- Face plate of a wrist watch, seen through a 30.6 mm opening; 50,000 a year.
- Datum: centre of its upper face, y to 12 o'clock.
- The case centres it in a 32.1 mm seat. A flange outside the opening clamps it onto the movement with about 100 N.
- It enters from behind, past two pusher tips 15.6 mm from the centre, at 60 and 120 degrees clockwise from 12.
- Shafts pass through: 1.36 mm at the centre, 0.36 mm at (-8.6, 0), (8.6, 0) and (0, -8.6).
- Two feet are soldered below at (-7, 10) and (5, -11), by spigots 0.78 mm across and 0.2 long.
- Round each small shaft lie two rings, 9.2 and 6.5 mm outside, 0.25 wide.
- Hour markers end at radius 15: 1.6 × 1.5 mm at 3, 6 and 9; elsewhere 1.6 × 1.9 plus a 0.8 mm point.
- Minutes and small scales need divisions.

The plate must place many small pieces and still slip past the pushers. I blank it from 0.5 mm brass C260, which solders well, at 32 mm diameter. Two flats at 15.55 mm clear the pusher tips by 0.05 mm and still reach 0.25 mm under the flange.

Shallow seats place the rings and markers with 0.03 mm play. They are 0.1 mm deep, or 0.2 for the inner rings. A V groove 0.08 mm deep under each ring holds cement, and 0.22 mm of brass remains below the deepest one. Blind holes 0.8 mm wide and 0.25 deep take the feet without showing on the face. The shafts get 1.8 and 1.0 mm holes.

Minute, 24-hour and date ticks are engraved 0.1 mm deep, the weekday's dots 0.15 mm. The black lacquer, 15 µm, goes on after soldering, which would burn it. The seats are then cut back to bare brass for the cement.

The model, in CadQuery:

```python
"""Dial. Its underside lies at z = 0, and the datum, the centre of its upper face, at z = 0.5."""

import cadquery as cq

THROUGH = 10
TICK_W = 0.25
TICK_DEPTH = 0.1
DIAL_D, DIAL_T, CENTRE_HOLE, POST_HOLE = 32, 0.5, 1.8, 1
DIAL_FLAT = 15.55  # two flats under the flange let the dial pass the pushers' tips
FOOT_D = 0.8
FEET = ((-7, 10), (5, -11))
FOOT_HOLE = 0.25
SEAT_DEPTH, CEMENT_GAP, CEMENT_KEY = 0.1, 0.03, 0.08  # seats of markers and rings
TRACK_R, MINUTE_TICK = 15, 1.1
MARKER_W = 1.6
MARKER_L, MARKER_POINT, SQUARE_L = 1.9, 0.8, 1.5
POINTED_HOURS, SQUARE_HOURS = (0, 1, 2, 4, 5, 7, 8, 10, 11), (3, 6, 9)
MARKER_KINDS = ((MARKER_L, MARKER_POINT), POINTED_HOURS), ((SQUARE_L, 0), SQUARE_HOURS)
SMALL_OFFSET, SMALL_TICK, DOT_D = 8.6, 0.7, 0.3
OUTER_RING_D = 9.2
INNER_RING_D = 6.5
RING_W = 0.25
RING_SEATS = (OUTER_RING_D, SEAT_DEPTH), (INNER_RING_D, 2 * SEAT_DEPTH)
BAND_R = (OUTER_RING_D + INNER_RING_D) / 4 - RING_W / 2
SMALL_DIALS = {"24 hours": (-SMALL_OFFSET, 0), "weekday": (SMALL_OFFSET, 0), "date": (0, -SMALL_OFFSET)}
WEEKDAY_STEP, DATE_STEP = 360 / 7, 360 / 31
SMALL_MARKS = {"24 hours": [30 * k for k in range(12) if k % 3], "weekday": [WEEKDAY_STEP * (day + 0.5) for day in range(7)],
               "date": [DATE_STEP * day for day in range(2, 31, 2)]}
PUSHER_ANGLE = 30


def place(x, y, z=0):
    return cq.Location(cq.Vector(x, y, z))


def clock(angle, radius=0):
    """A place so many degrees clockwise from 12, with y pointing outward."""
    return cq.Location(cq.Vector(0, 0, 0), cq.Vector(0, 0, 1), -angle) * place(0, radius)


def copies(shape, places, height=0):
    """The shape at each of the places, all raised to this height."""
    return cq.Workplane(obj=cq.Compound.makeCompound([shape.moved(place(0, 0, height) * spot) for spot in places]))


def engraved(length):
    """What a 90 degree graver takes out: a tick of this length along y."""
    groove = cq.Workplane("XY").workplane(invert=True).slot2D(length, TICK_W, 90).extrude(TICK_DEPTH, taper=45)
    return cq.Workplane("XY").slot2D(length, TICK_W, 90).extrude(TICK_DEPTH).union(groove).val()


def dial_blank():
    blank = (
        cq.Workplane("XY")
        .circle(DIAL_D / 2)
        .circle(CENTRE_HOLE / 2)
        .pushPoints(list(SMALL_DIALS.values()))
        .circle(POST_HOLE / 2)
        .extrude(DIAL_T)
    )
    flat = cq.Workplane("XY").box(THROUGH, THROUGH, THROUGH).val()
    return blank.cut(copies(flat, [clock(90 + side * PUSHER_ANGLE, DIAL_FLAT + THROUGH / 2) for side in (1, -1)]))


def small_marks(name):
    return [place(*SMALL_DIALS[name], -SEAT_DEPTH) * clock(angle, BAND_R) for angle in SMALL_MARKS[name]]


def marker_outline(length, point, play):
    """The outer end lies at y = 0."""
    corners = [(MARKER_W / 2, 0), (-MARKER_W / 2, 0), (-MARKER_W / 2, -length)]
    if point:
        corners.append((0, -length - point))
    corners.append((MARKER_W / 2, -length))
    return cq.Workplane("XY").polyline(corners).close().offset2D(play, "intersection").val()


def marker_pocket(length, point):
    """A seat whose walls flare outward at 45 degrees."""
    floor = marker_outline(length, point, CEMENT_GAP)
    rim = marker_outline(length, point, CEMENT_GAP + SEAT_DEPTH).moved(place(0, 0, SEAT_DEPTH))
    return cq.Solid.makeLoft([floor, rim])


def marker_seats(hours):
    return [clock(30 * hour, TRACK_R) * place(0, 0, -SEAT_DEPTH) for hour in hours]


def ring_seat(diameter, depth):
    """A recess that centres a ring, with a groove under the ring for its cement."""
    wall, key = diameter / 2 + CEMENT_GAP, (diameter - RING_W) / 2
    return (
        cq.Workplane("XZ")
        .polyline([(0, -depth), (key - CEMENT_KEY, -depth), (key, -depth - CEMENT_KEY), (key + CEMENT_KEY, -depth),
                   (wall, -depth), (wall, 0), (0, 0)])
        .close()
        .revolve(360, (0, 0, 0), (0, 1, 0))
        .val()
    )


minute_tick, small_tick = engraved(MINUTE_TICK), engraved(SMALL_TICK)
dot = cq.Solid.makeCone(0, DOT_D, DOT_D, cq.Vector(0, 0, -DOT_D / 2))

dial = dial_blank().pushPoints(FEET).circle(FOOT_D / 2).cutBlind(FOOT_HOLE)
for seat in RING_SEATS:
    dial = dial.cut(copies(ring_seat(*seat), [place(*centre) for centre in SMALL_DIALS.values()], DIAL_T))
for sizes, hours in MARKER_KINDS:
    dial = dial.cut(copies(marker_pocket(*sizes), marker_seats(hours), DIAL_T))
minutes = [clock(6 * minute, TRACK_R - MINUTE_TICK / 2) for minute in range(60) if minute % 5]
dial = (
    dial.cut(copies(minute_tick, minutes, DIAL_T))
    .cut(copies(small_tick, small_marks("24 hours") + small_marks("date"), DIAL_T))
    .cut(copies(dot, small_marks("weekday"), DIAL_T))
)

result = dial
```
